Background: a robot's main track turns the front axle, and this drives a wheel and, between track and wheel, the belt of a small climbing track. Design the pulley for that last belt.

- Axle: 17 mm, with a 5 mm wide key that stands 2 mm proud.
- Zero is the end of the spacer sleeve that the pulley sits against. The wheel's hub clamps it from the other side at 8 mm.
- The belt, T10, reaches out to 10 mm. Its guide rib, 7 mm deep, ends 0.5 mm behind zero, and meets the pulley's face before the belt can touch the tyre. A side plate lies 1 mm behind zero, and the tyre's side starts at 11 mm.
- The belt must run as fast as the main track, whose T10 pulley on the same axle has 44 teeth.
- Torque: 9.5 N m rated. Count on 23 N m at worst, if this belt alone has grip.
- Mud and grit get between belt and teeth.
- Yearly need: 60.

Equal belt speed on the same axle means 44 teeth here too, 138.2 mm over the tips. The rim is 10 mm wide to use all the belt's room, while the web is 8 mm, the distance between sleeve and wheel hub, so the axle's nut clamps it.

The key decides whether 6061-T6 will do. At 9.5 N m its flank sees 9,500/8.5/(2 × 8) = 70 MPa, and at 23 N m 169 MPa, below the alloy's yield of about 275. Hard anodising protects the teeth from grit.

Six windows leave spokes 8 mm wide and let mud out. The keyway lies under a spoke, where the hub is thickest. Below the tooth gaps at least 5.5 mm of rim remains.

The blank is turned and bored, then keywayed, and windows and teeth are milled. The gaps have round bottoms of 2.6 mm radius, clear of the belt's teeth.

CAD program (CadQuery, mm):

```python
"""Flipper pulley."""

import math
import cadquery as cq

AXLE_D = 17
KEY_W = 5
BELT_PITCH = 10
BELT_CORD = 0.93
PULLEY_TEETH = 44
PULLEY_BORE = 120
GAP_TOP = 6.6
GAP_FLANK = 25
GAP_R = 2.6
PULLEY_R = round(PULLEY_TEETH * BELT_PITCH / math.tau - BELT_CORD, 1)


def hub_keyway(start, end, bore=AXLE_D, width=KEY_W, deep=2.3):
    """DIN 6885 keyway through a hub, toward +x."""
    return (
        cq.Workplane("XY", origin=(0, 0, start))
        .box(bore / 2 + deep, width, end - start, centered=(False, True, False))
    )


def pulley_gap():
    """The middle of a gap's round bottom, and the corners of one flank, for a gap on +x."""
    flank = math.radians(GAP_FLANK)
    rim = math.sqrt(PULLEY_R**2 - (GAP_TOP / 2) ** 2)
    middle = rim - (GAP_TOP / 2 - GAP_R / math.cos(flank)) / math.tan(flank)
    return middle, (middle - GAP_R * math.sin(flank), GAP_R * math.cos(flank)), (rim + 1, GAP_TOP / 2 + math.tan(flank))


def pulley_teeth(width):
    """Gaps for a T10 belt, a tooth on +x. Their bottoms are round, clear of the belt's teeth"""
    middle, (x0, y0), (x1, y1) = pulley_gap()
    gap = (
        cq.Workplane("XY")
        .moveTo(x0, -y0)
        .threePointArc((middle - GAP_R, 0), (x0, y0))
        .lineTo(x1, y1)
        .lineTo(x1, -y1)
        .close()
        .extrude(width)
        .val()
    )
    return (
        cq.Workplane("XY")
        .polarArray(0, 180 / PULLEY_TEETH, 360, PULLEY_TEETH)
        .eachpoint(lambda loc: gap.moved(loc))
    )


def spoke_windows(start, end):
    """Six windows through a pulley's web."""
    radius = PULLEY_BORE / 2 - 0.5
    apex = 8
    half = math.radians(30)
    side = math.sqrt(radius**2 - (apex * math.sin(half)) ** 2) - apex * math.cos(half)
    x, y = apex + side * math.cos(half), side * math.sin(half)
    window = (
        cq.Workplane("XY", origin=(0, 0, start))
        .moveTo(apex, 0)
        .lineTo(x, -y)
        .threePointArc((radius, 0), (x, y))
        .close()
        .extrude(end - start)
        .edges("|Z").edges("<X").fillet(8)
        .edges("|Z").edges(">X").fillet(6)
        .val()
    )
    return (
        cq.Workplane("XY")
        .polarArray(0, 30, 360, 6)
        .eachpoint(lambda loc: window.moved(loc))
    )


def make_flipper_pulley():
    return (
        cq.Workplane("XY")
        .circle(PULLEY_R)
        .circle(AXLE_D / 2 + 0.025)
        .extrude(10)
        .cut(cq.Workplane("XY", origin=(0, 0, 8)).circle(PULLEY_BORE / 2).extrude(2))
        .cut(pulley_teeth(10))
        .cut(spoke_windows(0, 10))
        .cut(hub_keyway(0, 10))
    )


result = make_flipper_pulley()
```
